This is one of two straight members that carry a sensor down into the sea and slide in plastic guides on a mast. Heights are from the lower screws.
- Block at the bottom: two M6 screws from the outer side, 16 apart across the member, at height 0.
- A clamp sits flat on the outer face at each end, 20 tall, starting at heights 2 and 564. Each is held by two M5 screws into this member, at 7 and 17, and at 569 and 579.
- The guide is 125 long and will be cut to suit. The member slides 406 through it.
- Bending at the guide: 55 N m fore and aft. A rail on the clamps helps sideways.
- Room: 60 wide fore and aft, 20 deep.
- Continuous salt water; 120 a year. The block is aluminium and carries an anode, which the M6 screws connect to this member.

A member that slides in plastic needs a smooth, true surface, and cold-drawn flat bar comes with one. I use 316 for the salt water, 31.75 × 7.94 mm as drawn, with the wide side fore and aft where the load is. In still sea water 316 can still pit under the lower clamp and against the block, so it relies on the block's anode, which must be renewed before it is used up. Its section modulus that way is 1,334 mm³, so 55 N m is 41 MPa. No grinding or milling is needed: the bar is sawn to 592 mm, drilled, tapped and blackened.

The M6 holes are countersunk from the outer face, because the lower clamp starts only 2 mm above their centres and would sit on any raised head. The four M5 holes are tapped right through on the centreline, which keeps them away from the edges that carry the bending. The lower end runs 8 mm past the M6 centres, and the upper end 5 mm past the last thread.

The part in build123d (millimetres):

```python
"""Slide bar, lying on its inner face: y runs up its length, with the lower screws at y = 13, and z points outward."""

from build123d import *

CLEAR = {3: 3.4, 4: 4.5, 5: 5.5, 6: 6.6}  # ISO 273 medium
SUNK_HEAD = 2.24  # ISO 10642, times the thread
BAR_W, BAR_T, BAR_LOW, BAR_TOP = 31.75, 7.938, 5, 597  # cold-drawn flat, h11
BAR_CLAMP_ZS = (25, 587)
BAR_SCREWS = [(s * 8, 13) for s in (-1, 1)]  # M6, into the foot block
RAIL_SCREW_PITCH = 10
RAIL_SCREW_ZS = [z + s * RAIL_SCREW_PITCH / 2 for z in BAR_CLAMP_ZS for s in (-1, 1)]


def outline(corners, plane=Plane.XY):
    """A polygon on a plane; a third number rounds its corner."""
    with BuildSketch(plane) as shape:
        Polygon(*[c[:2] for c in corners], align=None)
        for c in corners:
            if len(c) > 2:
                fillet(shape.vertices().sort_by_distance((c[0], c[1], 0))[0], c[2])
    return shape.sketch


def panel(u0, u1, v0, v1, plane=Plane.XY, r=None):
    return outline([(u, v, r) if r else (u, v) for u, v in ((u0, v0), (u1, v0), (u1, v1), (u0, v1))], plane)


with BuildPart() as bar:
    extrude(panel(-BAR_W / 2, BAR_W / 2, BAR_LOW, BAR_TOP), BAR_T)
    with Locations(*[(y, z, BAR_T) for y, z in BAR_SCREWS]):
        CounterSinkHole(CLEAR[6] / 2, SUNK_HEAD * 6 / 2, counter_sink_angle=90)
    with Locations(*[(0, z) for z in RAIL_SCREW_ZS]):
        Hole(5 / 2)

result = bar.part
```
